- A fixed ring inside a turning bucket wheel. It catches sand tipped in at the top and feeds a separator that stands inside it.
- Datum: the wheel's axis above the separator's centre; x right, y rearward, z up.
- Wheel: moving parts pass at radius 133. Sand drops in from 57 to 123 degrees above level, up to 19 g/s, within 23 mm either side of y 0.
- Separator top: an open rim, flat at z 70, 214 × 58 mm outside and 3 mm wide. Inside it are two feed slots, radius 37 to 53 from the upright centre line, from 3 to 35 degrees forward of the x axis on each side, cut off by the rim at y −26. Screw bosses stand at (±60, 34), and two tabs in front at y −29.1.
- Separator bottom: a post at (0, −20) ends at z −118, with a screw hole from below.
- Half-treated sand falls behind y −10, within x ±25, and must return to the wheel.
- Sand slides at 33 degrees. Load: under 5 N.
- 60 °C, slopes of 20 degrees. Two a year.

Ring and hopper are one print in PA12, so that there is no joint for sand to leak through.

The ring has a radius of 130 mm, 3 mm clear of the wheel, and is 58 mm wide with walls of 1.5 mm. Its open top leads into two hoppers, parted by a 1 mm ridge in the middle. Their side walls stand at 55 degrees, so sand still slides on them when the machine leans by 20. The rear ones stand at 52, just short of that, so some sand may stay on them on the steepest slopes. The corners between side and rear walls fall at only 44, so sand may stay there from a lean of about 11 degrees.

Each hopper ends in a nozzle of 5 × 21 mm at x ±42, y −14, inside its feed slot. I estimate 30 g/s through each, to be tested; either could then take the whole flow. A small roof round each nozzle covers the rest of the slot.

At the bottom a notch 56 mm wide, open to the rear from y −12, lets half-treated sand drop back. Two ears at the top and a short post below take the three screws.

The part in CadQuery (millimetres):

```python
"""Liner. The fixed ring inside the wheel. The twin hopper in its top takes what the wheel tips out to a nozzle over each feed slot."""

import math
import cadquery as cq

WALL = 1.5  # printed shells
LEAD = 0.5  # lead-in chamfers
M3_CLEAR = 3.4
BOSS = 7
HEAD_ROOM = 6
RING_IN = 133
SLOT_W = 1.5
LINER_R, LINER_W, RETURN_W, RETURN_Y = RING_IN - 2 * SLOT_W, 58, 56, -12  # middlings go back into the wheel by a notch at the bottom
HOPPER_Z, HOPPER_L, HOPPER_RIM, HOPPER_FLOOR, HOPPER_SCREW = 70, 214, 3, 2, (60, 34)
NOZZLE, NOZZLE_X, NOZZLE_Y, NOZZLE_Z = (5, 21), 42, -14, 72  # each of the two passes 30 g/s
HOPPER_SLOPE, MOUTH_Z, RIDGE_W = 55, 112, 1
FAN_MOUTH = (37, 53)
FOOT_Y, FOOT_Z, FOOT_D, FOOT_WEB = -20, -118, 10, 4  # the liner's post
BOTH = (-1, 1)


def span(width, middle=0):
    return middle - width / 2, middle + width / 2


def rectangle(width, depth, x=0, y=0):
    return [(x + a * width / 2, y + b * depth / 2) for a, b in ((-1, -1), (1, -1), (1, 1), (-1, 1))]


def block(xs, ys, zs):
    size = [abs(b - a) for a, b in (xs, ys, zs)]
    return cq.Workplane("XY").box(*size).translate((sum(xs) / 2, sum(ys) / 2, sum(zs) / 2))


def lofted(*levels):
    """Flat faces between level outlines, each given as (z, points)."""
    wires = [cq.Wire.makePolygon([cq.Vector(x, y, z) for x, y in points], close=True) for z, points in levels]
    return cq.Workplane(obj=cq.Solid.makeLoft(wires, True))


HOPPER_SCREWS = [(s * HOPPER_SCREW[0], HOPPER_SCREW[1]) for s in BOTH]


def hopper(skin=0):
    """Level outlines of the hopper's right half, from its nozzle up to the ridge that parts it from the left one."""
    rise = math.tan(math.radians(HOPPER_SLOPE))
    ridge = NOZZLE_Z + (NOZZLE_X - (NOZZLE[0] + RIDGE_W) / 2) * rise
    nozzle = rectangle(NOZZLE[0] + skin, NOZZLE[1] + skin, NOZZLE_X, NOZZLE_Y)
    mouth, top = (rectangle(NOZZLE[0] + 2 * (z - NOZZLE_Z) / rise + skin, LINER_W - 2 * WALL + skin, NOZZLE_X) for z in (MOUTH_Z, ridge))
    return (HOPPER_Z, nozzle), (NOZZLE_Z, nozzle), (MOUTH_Z, mouth), (ridge, top), (RING_IN, top)


inside, skin = LINER_W - 2 * WALL, 2 * WALL / math.sin(math.radians(HOPPER_SLOPE))
room = lofted(*hopper()).mirror("YZ", union=True)
liner = lofted(*hopper(skin)).mirror("YZ", union=True)

# the sole that lies on the separator's rim
sole = (
    cq.Workplane("XY", origin=(0, 0, HOPPER_Z))
    .rect(2 * LINER_R, LINER_W)
    .rect(HOPPER_L - 2 * HOPPER_RIM, LINER_W - 2 * HOPPER_RIM)
    .extrude(HOPPER_FLOOR)
)
liner = liner.union(sole)
for s in BOTH:
    liner = liner.union(block(span(2 * LINER_R), (s * inside / 2, s * LINER_W / 2), (HOPPER_Z, RING_IN)))
    liner = liner.union(block((s * (FAN_MOUTH[0] - BOSS), s * FAN_MOUTH[1]), (-inside / 2, 0), (HOPPER_Z, NOZZLE_Z)))  # roofs the rest of the feed slot

end = cq.Workplane("XZ", origin=(0, LINER_W / 2, 0))
liner = (
    liner.intersect(end.circle(LINER_R - WALL / 2).extrude(LINER_W))
    .union(cq.Workplane("XZ", origin=(0, LINER_W / 2, 0)).circle(LINER_R).circle(LINER_R - WALL).extrude(LINER_W))
    .cut(room)
)

for x, y in HOPPER_SCREWS:
    liner = liner.union(block(span(2 * BOSS, x), (LINER_W / 2, y + BOSS / 2 + WALL), (HOPPER_Z, HOPPER_Z + HOPPER_FLOOR)))
liner = liner.cut(
    cq.Workplane("XY", origin=(0, 0, HOPPER_Z)).pushPoints(HOPPER_SCREWS).circle(M3_CLEAR / 2).extrude(HOPPER_FLOOR)
)

liner = liner.cut(block(span(RETURN_W), (RETURN_Y, LINER_W), (-RING_IN, FOOT_Z)))
post = cq.Workplane("XY", origin=(0, FOOT_Y, FOOT_Z)).circle(FOOT_D / 2).extrude(-(LINER_R - WALL / 2 + FOOT_Z))
screw = cq.Workplane("XY", origin=(0, FOOT_Y, FOOT_Z)).circle(M3_CLEAR / 2).extrude(-FOOT_WEB)
head = cq.Workplane("XY", origin=(0, FOOT_Y, FOOT_Z - FOOT_WEB)).circle((HEAD_ROOM + LEAD) / 2).extrude(-(LINER_R + FOOT_Z))
liner = liner.union(post).cut(screw).cut(head)

result = liner
```
